Inside a current transformer's welded housing, a ring coil of about 0.6 kg must sit centred between two flat floors without rattling. This part fills the 1.9 mm gap between floor and coil at two opposite places on each side, where the coil runs from 56.2 to 66.8 mm radius about its axis, with edges rounded to 3.4 mm. It has to take up the scatter of a taped coil, stay where it is put while the housing is closed over it, and cost next to nothing at 120,000 a year.

A hard spacer would either rattle or stop the housing from closing, since the taped coil varies in thickness. Foam takes up the difference. I start from 3 mm stock and let the closing housing squeeze it to 1.9 mm, a little over a third. That leaves some spring if the coil comes out thin and some room if it comes out thick.

The pad is 10 mm wide, just under the coil's 10.6 mm, so the foam also bears on the rounded edges. It is 25 mm long. Adhesive on both faces holds it on the floor or the coil during assembly and grips the other once the housing is closed, so the housing needs no pockets for it.

A steel-rule die cuts it from sheet. The corners have a 2 mm radius, which suits a bent rule and gives the foam no sharp corner to peel from.

CAD program (OpenSCAD, mm):

```openscad
// Coil pad.

$fn = 96;

PAD_W = 10;
PAD_L = 25;
PAD_T = 3;
PAD_R = 2;

linear_extrude(PAD_T)
    offset(r = PAD_R)
        square([PAD_W - 2 * PAD_R, PAD_L - 2 * PAD_R], center = true);
```
